A small encoder at the rear of a motor needs a cover that guards it against touch and knocks, and that comes off without tools. Heights start at the encoder base's underside, and angles at one of its catches.

- Base: a rim of 34.8 mm diameter. Two catches at 0° and 180°, each 3.4 mm wide, end in a flat face 18 mm from the axis. Their undersides slope from 3.6 to 4.2 mm high.
- A tab on the base at 90°, 9.6 mm wide and 4.5 mm high, fixes the angle.
- Circuit board: 33.6 mm in diameter, its top at 20.6 mm. Screw heads on it end at 22.4 mm.
- Cable at -45°, 6.8 mm high, in a rubber bushing with a 5 mm neck and a 1.6 mm groove. It is in place before the cover goes on.
- Room: 42 mm in diameter, 28 mm high.
- 3,000 a year.

Closing without screws means a snap fit, and ABS moulds well and bends far enough for one. The cover is a cup, 38 mm across and 24.5 mm high, with a 1.5 mm wall that also suits the bushing's groove. It clears the screw heads and the board's edge by about 0.5 mm.

Two slits of 15 mm free an arm, 7.7 mm wide, over each catch, with a window for the catch to click into. The catch's face is flat and the wall is round, so the catch's corners push the arm out by 0.62 mm. At the last moment they push 11.5 mm from the arm's root. The arm is curved across its width, which puts its inner corners 1.04 mm from the neutral axis, so the strain there is 3 x 1.04 x 0.62 / 11.5² = 1.5%.

In a snap fit that is opened again, ABS should stay below about 2%. Slits of 12.2 mm would miss that: the lever would be 8.7 mm and the strain 2.6%. With 15 mm the cover still holds against a pull of about 25 N.

The notch for the tab and the cable's slot are both open at the bottom, so the cover drops straight over them. Their edges lean 3°, where the mould's halves shut on each other. The walls have 0.6° of draft.

CAD program (build123d, mm):

```python
"""Encoder cover. Its X axis runs through the two snap arms."""

from math import cos, radians, sin, tan
from build123d import *

BASE_AT = 93
COVER_END = 117.5
BODY_D = 43
SHUT_OFF = 3  # the lean of a notch's edges, along which the halves of a mould or die shut on each other
BOSS_D = 19.6
ENCODER_D = 38
ENCODER_TURN = 45  # of the snap arms, from the cable side
COVER_WALL, COVER_R, COVER_DRAFT = 1.5, 4, 0.6
TAB_W, TAB_H, TAB_GAP = 9.6, 4.5, 0.3
SLIT_PITCH, SLIT_W, SLIT_LENGTH = 8.4, 0.7, 15  # so long that the arms strain by only 1.5% as they pass the catches
WINDOW_W, WINDOW_AT, WINDOW_H = 3.8, 3.5, 2.4
EXIT_W = 5
EXIT_DEPTH = 6.8


def slope(angle):
    return tan(radians(angle))


def polar(r, angle):
    return r * cos(radians(angle)), r * sin(radians(angle))


def figure(points, plane=Plane.XY):
    with BuildSketch(plane) as sketch:
        Polygon(*points, align=None)
    return sketch.sketch


ON_AXIS = (Align.CENTER, Align.CENTER, Align.MIN)


def exit_outline(plane, width=EXIT_W, past=0):
    """A slot for a cable bushing: round about the plane's origin, and open toward -Y."""
    with BuildSketch(plane) as sketch:
        side, rise = polar(width / 2, SHUT_OFF)
        mouth = side + (rise + EXIT_DEPTH + past) * slope(SHUT_OFF)
        Polygon((-mouth, -EXIT_DEPTH - past), (mouth, -EXIT_DEPTH - past), (side, rise), (-side, rise), align=None)
        Circle(width / 2)
    return sketch.sketch


def cable_exit():
    """The slot through the wall at +X, open at z = 0"""
    with BuildPart() as slot:
        extrude(exit_outline(Plane((BOSS_D / 2 + 3, 0, EXIT_DEPTH), x_dir=(0, 1, 0), z_dir=(1, 0, 0)), past=1), BODY_D / 2)
    return slot.part


def cover_body(wall):
    """The cover's outside, or the room inside a wall of that thickness."""
    length, radius = COVER_END - BASE_AT - wall, ENCODER_D / 2 - wall
    with BuildPart() as body:
        Cone(radius, radius - length * slope(COVER_DRAFT), length, align=ON_AXIS)
        fillet(body.edges().sort_by(Axis.Z)[-1], COVER_R - wall)
    return body.part


def cover_notches():
    """For the base's tab, and for the cable."""
    half, height = TAB_W / 2 + TAB_GAP, TAB_H + TAB_GAP
    lean = height / 2 * slope(SHUT_OFF)
    with BuildPart() as notches:
        extrude(figure([(-half - lean, 0), (half + lean, 0), (half - lean, height), (lean - half, height)], Plane.XZ), ENCODER_D, dir=(0, 1, 0))
        add(cable_exit(), rotation=(0, 0, -ENCODER_TURN))
    return notches.part


def snap_arm_cuts():
    """Two slits and a window, through both sides of the cover."""
    with BuildPart() as cuts:
        with BuildSketch(Plane.YZ):
            with GridLocations(SLIT_PITCH, 0, 2, 1):
                Rectangle(SLIT_W, SLIT_LENGTH, align=(Align.CENTER, Align.MIN))
            with Locations((0, WINDOW_AT)):
                Rectangle(WINDOW_W, WINDOW_H, align=(Align.CENTER, Align.MIN))
        extrude(amount=ENCODER_D, both=True)
    return cuts.part


with BuildPart() as cover:
    add(cover_body(0))
    add(cover_body(COVER_WALL), mode=Mode.SUBTRACT)
    add(cover_notches(), mode=Mode.SUBTRACT)
    add(snap_arm_cuts(), mode=Mode.SUBTRACT)

result = cover.part
```
